A hoist's grip slides up and down on a fixed 17 mm shaft and must spring back to one exact middle, with no free play.

Inside the grip's tube is a rib, 7 mm wide with a 22.6 mm bore. A spring presses a loose washer against each face of the rib. The washers have a 17.4 mm bore and are 25.6 mm across. I need the piece on the shaft that stands inside the rib when the grip is centred. As soon as the grip moves, it must hold back one washer while the rib carries on.

- It is fixed to the shaft by a 3 × 20 mm spring pin through both, at mid-width.
- The rib passes over it, 19 mm each way.
- A washer presses on it with 18 N at most. The grip's end stops are elsewhere.
- 200 a year, for indoor use.

The width decides whether this works. A ring narrower than the rib would leave the grip loose about its middle. A wider one would hold the washers off the rib, and the stronger spring would push the grip off its middle. So the ring is 7 mm wide, the same as the rib. No two parts come out exactly alike, so the ring is turned to between 7.0 and 7.1 mm, and the rib must be held between 6.9 and 7.0 mm. The ring is then never the narrower: the grip has no play, and rests at most 0.1 mm off its middle.

Its outside is 22 mm, which lets the rib pass with 0.3 mm all round. The bore is 17.1 mm, an easy slide onto the shaft. Each washer then rests on a band just under 2 mm wide.

At 18 N strength hardly matters. I turn the ring from 6061 aluminium, which is light and does not rust, and drill it across for the pin. The 20 mm pin ends inside the 22 mm outline, so it cannot scrape the rib. Edges are broken by 0.3 mm.

The model, in CadQuery:

```python
"""Spring ring. z points up along the shaft; z = 0 is the top of the handle's housing, 167 mm above the ring's middle."""

import cadquery as cq

GRIP_TRAVEL = 19
NECK_STEP = -118  # the upper spring ends at the step in its bore
SEAT_END = -247
BUSH_FOOT = SEAT_END + GRIP_TRAVEL
BUSH_END = BUSH_FOOT + 12
SPRING_MID = (BUSH_END + NECK_STEP) / 2

OUTSIDE = 22
BORE = 17.1
HEIGHT = 7
EDGE = 0.3
RING_PIN = 3

ring = (
    cq.Workplane("XY", origin=(0, 0, SPRING_MID - HEIGHT / 2))
    .circle(OUTSIDE / 2)
    .circle(BORE / 2)
    .extrude(HEIGHT)
    .faces("<Z or >Z")
    .edges()
    .chamfer(EDGE)
)

pin_hole = (
    cq.Workplane("YZ", origin=(0, 0, SPRING_MID))
    .circle(RING_PIN / 2)
    .extrude(OUTSIDE / 2 + 1, both=True)
)

result = ring.cut(pin_hole)
```
